The rotor of our microcentrifuge is glass-filled nylon, moulded round a core. Design that core. It seats the rotor on the motor shaft, true and without play, at 15,000 rpm, and users lift it off for washing.

Heights are from where the shaft's cone meets its 8 mm cylinder:
- Below, the cone widens by 20 degrees a side to 12 mm.
- A 2 x 2 x 8 mm key with round ends stands 0.8 mm out of the shaft, from 1 to 9 mm up.
- An M6 thread begins 11 mm up. The nut's seat is 18 mm across and lies at 13 mm.
- The motor's top is 7 mm below.

The nylon can surround the part up to its top face and must neither turn nor slide on it. Low down, a cover with a 20.5 mm bore surrounds it.

The drive torque is 0.1 N m. We need 3,000 a year.

The core must centre the rotor every time it goes back on, so the shaft's cone does the locating. A matching 20 degree cone, 5 mm long, centres and carries the hub, and it's too steep to stick.

I turn it from 6061-T6, which is light and cuts cleanly. Cone and bore are cut in one clamping so that they share an axis.

The keyway is 2.05 mm wide and runs right through, so that it can be broached. The key pushes with 0.1 / 0.0044 = 23 N on 0.8 x 6 mm, about 5 MPa.

The outside is 20 mm, slightly more than the nut's seat, so the clamping force stays in metal and never squeezes the nylon. It still passes the 20.5 mm bore below. A groove 3 mm wide and 1.5 mm deep stops the nylon from sliding, and knurling on both sides of it stops it from turning.

CAD program (build123d, mm):

```python
"""Hub. z = 0 is its lower face, 5 mm below the place where the shaft's cone meets its cylinder."""

from math import radians, tan
from build123d import *

SHAFT_D = 8
HUB_H = 18
HUB_D = 20
KEYWAY_B = 2.05
KEYWAY_R = 5
HUB_CONE = 20
HUB_CONE_H = 5
HUB_MOUTH = SHAFT_D / 2 + HUB_CONE_H * tan(radians(HUB_CONE))
CUT = Mode.SUBTRACT


def turned(points, rounds=()):
    """A body of revolution about z from (r, z) corners; rounds: (corner's number, radius)."""
    with BuildPart() as body:
        with BuildSketch(Plane.XZ) as profile:
            Polygon(*points, align=None)
            for k, radius in rounds:
                fillet(profile.vertices().sort_by_distance(points[k])[0], radius)
        revolve(axis=Axis.Z)
    return body.part


def block(x0, x1, y0, y1, z0, z1):
    return Solid.make_box(x1 - x0, y1 - y0, z1 - z0, Plane((x0, y0, z0)))


def hub_profile():
    r = HUB_D / 2
    return [(r - 0.5, 0), (r, 0.5), (r, 10), (r - 1.5, 10), (r - 1.5, 13), (r, 13), (r, HUB_H)]


with BuildPart() as hub:  # knurled on both sides of its groove, where the rotor is moulded on
    add(turned([(SHAFT_D / 2, HUB_CONE_H), (HUB_MOUTH, 0), *hub_profile(), (SHAFT_D / 2, HUB_H)]))
    add(block(0, KEYWAY_R, -KEYWAY_B / 2, KEYWAY_B / 2, 0, HUB_H), mode=CUT)  # keyway, DIN 6885 2 x 2

result = hub.part
```
